The receiver on an optical test board picks up noise from the laser drivers and needs a metal screen. Zero is the board's top, at the centre of the receiver's area, mm; the photodiode's axis runs front to rear through x 0, at height 4.5.

The circuit fills 24 x 29. The photodiode's package is 5.98 in diameter and leaves the area at the rear, crossing y +15. Its clamp, inside, is 16 wide, 8 long and 9 high. Four soldered spring clips stand at x ±12.35, y ±9; each is 6.5 long, grips 0.3 sheet and holds its lower edge 0.15 above the board. Other parts begin 11 above the board.

The screen goes on after the board is washed and tested, with the photodiode in place, and must come off for repair. It carries no load. Annual quantity is 1,500.

The clips set both the sheet, 0.3 mm, and the distance between the side walls. That gives a five-sided box 25 mm wide, 30 mm long and 10 mm high, open below. Its lid is 0.85 mm above the photodiode's clamp and its top is 10.15 mm above the board, under the neighbouring parts.

I choose nickel silver because it makes good contact in the clips without plating; aluminium would bring an insulating oxide film.

The blank is laser-cut and folded, which needs no tool of its own at 1,500 a year. The four walls are bent down from the lid, and the corners stay open by about 0.4 mm, so nothing has to be soldered.

The rear wall has a notch 6.6 mm wide, open at the bottom and rounded at the top. The box can therefore drop over the mounted photodiode, with 0.3 mm free on each side of the package.

CAD program (CadQuery, mm):

```python
"""Shield. It is pushed into four clips after the board is washed and tested.
z = 0 is its lower edge, 0.15 above the board's top."""

import cadquery as cq

CLAMP_H = 9
SHIELD_W = 25
SHIELD_L = 30
SHIELD_H = 10
SHIELD_T = 0.3
SHIELD_NOTCH = 6.6

corner = 2 * SHIELD_T


def block(across, along, height, radius):
    """Block standing on the XY plane, with its two top edges along Y rounded."""
    return (
        cq.Workplane("XY")
        .box(across, along, height, centered=(True, True, False))
        .edges("|Y and >Z")
        .fillet(radius)
    )


def bent(across, along):
    """Sheet bent down on both sides, with an inside radius of one thickness."""
    outer = block(across, along, SHIELD_H, corner)
    inner = block(across - 2 * SHIELD_T, along, SHIELD_H - SHIELD_T, SHIELD_T)
    return outer.cut(inner)


side_walls = bent(SHIELD_W, SHIELD_L - 2 * corner)
end_walls = bent(SHIELD_L, SHIELD_W - 2 * corner).rotate((0, 0, 0), (0, 0, 1), 90)

notch = (
    cq.Workplane("XZ", origin=(0, SHIELD_L / 2, 0))
    .slot2D(CLAMP_H + SHIELD_NOTCH, SHIELD_NOTCH, 90)
    .extrude(SHIELD_T)
)

result = side_walls.union(end_walls).cut(notch)
```
